A servo motor turns a robot about its foot through this gear, which drives a hardened 90-tooth spur gear of module 1.5 and 20° pressure angle, 90 mm from the motor's axis. Measured from the motor's mounting face, the big gear's teeth lie between 40 and 54 mm. The Ø22 shaft has a shoulder at 12 mm, ends at 55 mm, carries a key 8 mm wide that stands 3 mm proud, and has an M6 thread in its end. The housing leaves a Ø58 bore, 69 mm deep. Torque is 7.16 N m, three times that at peak, reversing, at up to 3,000 rpm in grease. The big gear's teeth are thinned by 0.08 mm, and total backlash should stay below 0.2 mm. 1,000 a year.

Centre distance and module fix the count: 2 × 90 / 1.5 − 90 = 30 teeth, Ø48 over the tips.

The peak of 21.5 N m puts 955 N on a tooth. Over the 14 mm of shared face that bends the root with about 126 MPa. Constant reversing at speed is more a matter of wear, so the steel is 16MnCr5: turned, broached, hobbed, case-hardened, then ground in the bore and honed on the flanks.

The teeth are 18 mm wide and overlap the big gear by 2 mm at either side. Behind them the hub is Ø38, below the Ø41.25 root, so the hob runs out freely. About 5.8 mm of steel remains between keyway corner and tooth root.

At 44 mm the pinion stands 1 mm past the shaft's end. A washer and an M6 screw therefore clamp it against the shoulder. Thinning its teeth by 0.08 mm too gives 0.16 mm of backlash.

CAD program (FreeCAD, mm):

```python
"""J1 pinion. Its hub's end is on z = 0 and sits on the shaft's shoulder, 12 mm from the motor's mounting face; z runs toward the shaft's end."""

import math
import FreeCAD as App
import Part
from FreeCAD import Vector

LEAD = 0.5  # lead-in chamfer of bores and spigots
SHAFT = 22
KEY = (8, 3)
MODULE = 1.5
PINION_TEETH = 30
BACKLASH = 0.08
PINION_LENGTH, PINION_FACE, PINION_HUB = 44, 18, 38


def polar(radius, angle):
    return Vector(radius * math.cos(math.radians(angle)), radius * math.sin(math.radians(angle)), 0)


def gear_outline(teeth):
    """Involute teeth, 20 degrees, one of them on the x axis."""
    pitch, angle = MODULE * teeth / 2, math.radians(20)
    base, root, tip = pitch * math.cos(angle), pitch - 1.25 * MODULE, pitch + MODULE
    foot = max(base, root)

    def half(r):
        roll = math.acos(min(base / r, 1))
        return math.degrees((math.pi * MODULE / 2 - BACKLASH) / (2 * pitch) + math.tan(angle) - angle - math.tan(roll) + roll)

    edges = []
    for k in range(teeth):
        a = 360 * k / teeth
        rise = [polar(r, a - half(r)) for r in (foot, pitch, tip)]
        fall = [polar(r, a + half(r)) for r in (tip, pitch, foot)]
        root_start, root_end = polar(root, a - half(root)), polar(root, a + half(root))
        if foot > root:
            edges.append(Part.LineSegment(root_start, rise[0]).toShape())
        edges.append(Part.Arc(*rise).toShape())
        edges.append(Part.Arc(rise[2], polar(tip, a), fall[0]).toShape())
        edges.append(Part.Arc(*fall).toShape())
        if foot > root:
            edges.append(Part.LineSegment(fall[2], root_end).toShape())
        edges.append(Part.Arc(root_end, polar(root, a + 180 / teeth), polar(root, a + 360 / teeth - half(root))).toShape())
    return Part.Face(Part.Wire(edges))


KEYWAY_TOP = SHAFT / 2 + KEY[1] + 0.3  # DIN 6885

bore, hub, tip = SHAFT / 2, PINION_HUB / 2, MODULE * (PINION_TEETH + 2) / 2
step = PINION_LENGTH - PINION_FACE

# (radius, z) points of the blank; its rim stands LEAD proud of the teeth, so that only its chamfers cut them
points = [
    (bore + LEAD, 0),
    (hub - LEAD, 0),
    (hub, LEAD),
    (hub, step),
    (tip - LEAD, step),
    (tip + LEAD, step + 2 * LEAD),
    (tip + LEAD, PINION_LENGTH - 2 * LEAD),
    (tip - LEAD, PINION_LENGTH),
    (bore + LEAD, PINION_LENGTH),
    (bore, PINION_LENGTH - LEAD),
    (bore, LEAD),
]
profile = Part.Face(Part.makePolygon([Vector(0, r, z) for r, z in points + points[:1]]))
blank = profile.revolve(Vector(0, 0, 0), Vector(0, 0, 1), 360)

teeth = gear_outline(PINION_TEETH).extrude(Vector(0, 0, PINION_LENGTH))
keyway = Part.makeBox(KEYWAY_TOP, KEY[0], PINION_LENGTH, Vector(0, -KEY[0] / 2, 0))
pinion = blank.common(teeth).cut(keyway)

result = pinion.removeSplitter()
Part.show(result)
```
